In a small spotlight, a flat LED must be pressed on its cooling seat, and the reflector set true above it. The seat's face and the lamp's axis are the datums. The LED is 13.5 mm square and 1 mm thick, with a light dome 10.4 mm across up to 1.5 mm. It lies in a round recess 0.4 mm deep that leaves it free to turn a little. Round the recess the metal stands 0.4 mm above the seat, out to 21.5 mm radius. It has holes for M3 screws 35 mm apart, on a line square to two of the LED's sides. Leads 1.1 mm thick come up 12.5 mm either side of the axis, at 45 degrees to that line, and run in to pads at 8 mm. The reflector's foot is 24 mm across and sits 3.4 mm up. Heat and strong light are constant; 300,000 a year.

Close to a hot LED an ordinary plastic would creep and the clamping would fade, so this is moulded in white flame-retardant glass-filled PBT.

The clamping must reach the LED and not the metal round it. The foot therefore stops 0.5 mm above the seat, 0.1 mm clear of the land, and the ceiling of the pocket bears on the LED's plate at 1 mm.

The pocket also squares the LED. Its sides slope by 25 degrees, from 14.3 mm at the foot to 13.9 mm at the top, so the LED is turned straight as the holder comes down.

Two ears, 7 mm wide, take the screws. An 11 mm window clears the light dome and opens out as a cone to 15.6 mm. On top, a round seat 24.4 mm across, with a rim 1.1 mm high, centres the reflector. Two rooms underneath, 2.2 mm high, give the leads their way to the pads. Everything draws straight from a two-part mould.

CAD program (FreeCAD, mm):

```python
"""COB holder."""

import math

import FreeCAD as App
import Part
from FreeCAD import Vector

M3_FREE = 3.4
RECESS_H = 0.4
LEAD_ROOM_R = 10.4
COB, COB_T, COB_TURN, HOLDER_PITCH = 13.5, 1, 45, 35  # standard 13.5 mm COB; Zhaga screw pitch
HOLDER_R, HOLDER_T, HOLDER_EAR, HOLDER_FOOT = 14, 3.4, 2.8, RECESS_H + 0.1  # its foot clears the land, so that it bears on the LED
FACET_ROWS = [(10, 0), (10, 0.6), (12.6, 3.4), (15.1, 7), (17.4, 11)]


def holder_rooms():
    """Rooms for the LED and its two leads; the sloped sides square the LED as the holder comes down."""
    a = (COB + 1.3) / 2
    b = a - COB_T * math.tan(math.radians(25))
    led = Part.makeWedge(-a, 0, -a, -b, -b, a, COB_T, a, b, b)
    led.rotate(Vector(0, 0, 0), Vector(1, 0, 0), 90)  # a wedge narrows along y
    led.rotate(Vector(0, 0, 0), Vector(0, 0, 1), COB_TURN)
    leads = [
        Part.makeBox(3.4, 5.4, 2.2, Vector(-3.4 / 2, y - 5.4 / 2, 0))
        for y in (LEAD_ROOM_R, -LEAD_ROOM_R)
    ]
    return led.multiFuse(leads)


body = Part.makeCone(
    HOLDER_R, HOLDER_R - 0.1, HOLDER_T + 1.1 - HOLDER_FOOT, Vector(0, 0, HOLDER_FOOT)
)

x, r = HOLDER_PITCH / 2, 7 / 2
outline = Part.Wire([
    Part.LineSegment(Vector(-x, -r, HOLDER_FOOT), Vector(x, -r, HOLDER_FOOT)).toShape(),
    Part.Arc(
        Vector(x, -r, HOLDER_FOOT), Vector(x + r, 0, HOLDER_FOOT), Vector(x, r, HOLDER_FOOT)
    ).toShape(),
    Part.LineSegment(Vector(x, r, HOLDER_FOOT), Vector(-x, r, HOLDER_FOOT)).toShape(),
    Part.Arc(
        Vector(-x, r, HOLDER_FOOT), Vector(-x - r, 0, HOLDER_FOOT), Vector(-x, -r, HOLDER_FOOT)
    ).toShape(),
])
ears = Part.Face(outline).extrude(Vector(0, 0, HOLDER_EAR - HOLDER_FOOT))
for hole_x in (-x, x):
    ears = ears.cut(Part.makeCylinder(M3_FREE / 2, HOLDER_EAR + 1, Vector(hole_x, 0, 0)))
ears.rotate(Vector(0, 0, 0), Vector(0, 0, 1), COB_TURN)

# window, opening into the seat of the reflector
seat_r = FACET_ROWS[0][0] + 2.2
window = Part.makeCylinder(5.5, 0.6, Vector(0, 0, COB_T)).multiFuse([
    Part.makeCone(5.5, 7.8, HOLDER_T - COB_T - 0.6, Vector(0, 0, COB_T + 0.6)),
    Part.makeCylinder(seat_r, 2, Vector(0, 0, HOLDER_T)),
])

result = body.fuse(ears).cut(holder_rooms()).cut(window).removeSplitter()
Part.show(result)
```
